- Axle for a thin disc that rolls on turf and gives a sprayed line a clean edge.
- Datum: the disc's face toward the paint; sizes run away from the paint.
- Disc: stainless, 128 diameter, 2 thick, with an 8.2 hole. Nothing may stand out from its paint side.
- Arm: from 20.75 to 40.75, with two plain bushes of 10 bore. Their flanges add 1 mm to each face.
- The axle turns in the bushes and must come out without damage when they wear.
- A knock of 100 N sideways at the disc's rim.
- Constantly wet with water-based paint.
- Quantity: 300 a year, a pair for each machine.

Paint and water rule out plated steel on a running surface, so this is turned from 304 bar. It also welds to the stainless disc.

An 8 mm spigot, 2 mm long, fills the disc's hole and ends flush with the paint side. Behind it a 16 mm collar backs the disc and keeps it square, and runs to 19.65 mm, 0.1 short of the first bush flange. The journal is 9.96 mm in diameter, so it turns freely in the bushes.

A knock of 100 N at 64 mm radius bends the axle with 6.4 N m. At the spigot, its thinnest loaded section, that is 127 MPa, below the yield of 304.

A groove 1.1 mm wide and 8 mm in diameter, just beyond the second flange, takes an E-clip. With the clip off, disc and axle pull out together. The end is chamfered to enter the bushes.

CAD program (FreeCAD, mm):

```python
"""Disc axle. z from the disc's inner face; a groove for an E-clip at its end."""

import FreeCAD as App
import Part
from FreeCAD import Vector

ARM_SECTION = (20, 25)
DISC_T = 2
DISC_STANDOFF = 40
DISC_JOURNAL = 10
ARM_GAP = 1.25


def cylinder(radius, bottom, top):
    """A cylinder about z, from bottom to top."""
    return Part.makeCylinder(radius, top - bottom, Vector(0, 0, bottom))


ARM_FACES = [DISC_T + DISC_STANDOFF - ARM_GAP - width for width in (ARM_SECTION[0], 0)]  # from the disc's inner face
DISC_CLIP_Z = ARM_FACES[1] + 1.3
JOURNAL_R = DISC_JOURNAL / 2 - 0.02

spigot = cylinder(4, 0, DISC_T)
shoulder = cylinder(8, DISC_T, ARM_FACES[0] - 1.1)
journal = cylinder(JOURNAL_R, ARM_FACES[0] - 1.1, DISC_CLIP_Z + 2.7)
tip = Part.makeCone(JOURNAL_R, DISC_JOURNAL / 2 - 0.8, 0.8, Vector(0, 0, DISC_CLIP_Z + 2.7))
axle = spigot.multiFuse([shoulder, journal, tip]).removeSplitter()

groove = cylinder(6, DISC_CLIP_Z, DISC_CLIP_Z + 1.1).cut(cylinder(4, DISC_CLIP_Z, DISC_CLIP_Z + 1.1))
axle = axle.cut(groove)

result = axle
Part.show(result)
```
